Eight rollers carry a sliding gangway, each inside a channel whose web leaves 35 mm from the mounting face, so no tool fits on the outer side. The pin holds a bearing of 25 mm bore and 16 mm width on a 5 mm spacer, and is drawn to the face by an M12 bolt from behind. Radial load is up to 2.2 kN, 13 mm from the face. The channels are welded, so each roller must be adjustable by about 2 mm up or down, and this too from behind, by a sleeve with a 7.9 mm wide tongue that reaches 3.5 mm past the face. Sea water; eighty pins a year.

Adjustment comes from putting the M12 thread 2 mm off the pin's axis. Turning the pin about its bolt moves the roller up to 2 mm either way, and 4.5 mm of wall remain on the thin side.

An 8 mm slot across the foot takes the sleeve's tongue, so the pin is both turned and held from behind. The thread runs right through, and no bolt head is needed on the channel side. The whole pin ends 32 mm from the face, 3 mm short of the web.

The 25 mm seat starts 0.5 mm above the face. The head therefore clamps bearing and spacer, and the foot never touches. With about 30 kN in the bolt, friction alone holds some 4.5 kN, twice the load.

It is turned from 30 mm hexagon bar of 316, whose flats stay on the head. The thread is tapped in an offset jig, the slot is milled, and the pin is passivated.

The model, in CadQuery:

```python
"""Roller pin."""

import math
import cadquery as cq

LEAD_IN = 0.5  # chamfer at the mouth of a seat

ROLLER_BORE = 25
ROLLER_SEAT_L = 16
ROLLER_SEAT_Z = 5
ECCENTRIC = 2
TONGUE_W = 8
TONGUE_TOP = 3.5
PIN_FOOT, PIN_NECK, PIN_TOP, PIN_HEAD_AF, PIN_HEAD_D = 0.5, ROLLER_SEAT_Z + ROLLER_SEAT_L, 32, 30, 32  # the foot ends short of the mounting face, which is z = 0, so that the head clamps the bearing's inner ring
ROLLER_PIN = [(ROLLER_BORE - 1, PIN_FOOT), (ROLLER_BORE, PIN_FOOT + LEAD_IN), (ROLLER_BORE, PIN_NECK), (PIN_HEAD_D, PIN_NECK), (PIN_HEAD_D, PIN_TOP)]
ROLLER_PIN_THREAD = 12


def half_section(profile):
    """The section to revolve about Z for rows of (diameter, z), closed along the axis."""
    rows = [(0, profile[0][1]), *profile, (0, profile[-1][1])]
    return cq.Workplane("XZ").polyline([(d / 2, z) for d, z in rows]).close()


def hexagon(across_flats):
    return cq.Workplane("XY").polygon(6, across_flats / math.cos(math.pi / 6))


def eccentric_pin(thread):
    hole = (
        cq.Workplane("XY", origin=(ECCENTRIC, 0, PIN_FOOT))
        .circle(thread / 2)
        .extrude(PIN_TOP - PIN_FOOT)
    )
    return (
        half_section(ROLLER_PIN)
        .revolve(360, (0, 0, 0), (0, 1, 0))
        .intersect(hexagon(PIN_HEAD_AF).extrude(PIN_TOP))
        .cut(hole)
    )


slot = (
    cq.Workplane("XY", origin=(0, 0, PIN_FOOT))
    .rect(PIN_HEAD_D, TONGUE_W)
    .extrude(TONGUE_TOP)
)

result = eccentric_pin(ROLLER_PIN_THREAD).cut(slot)
```
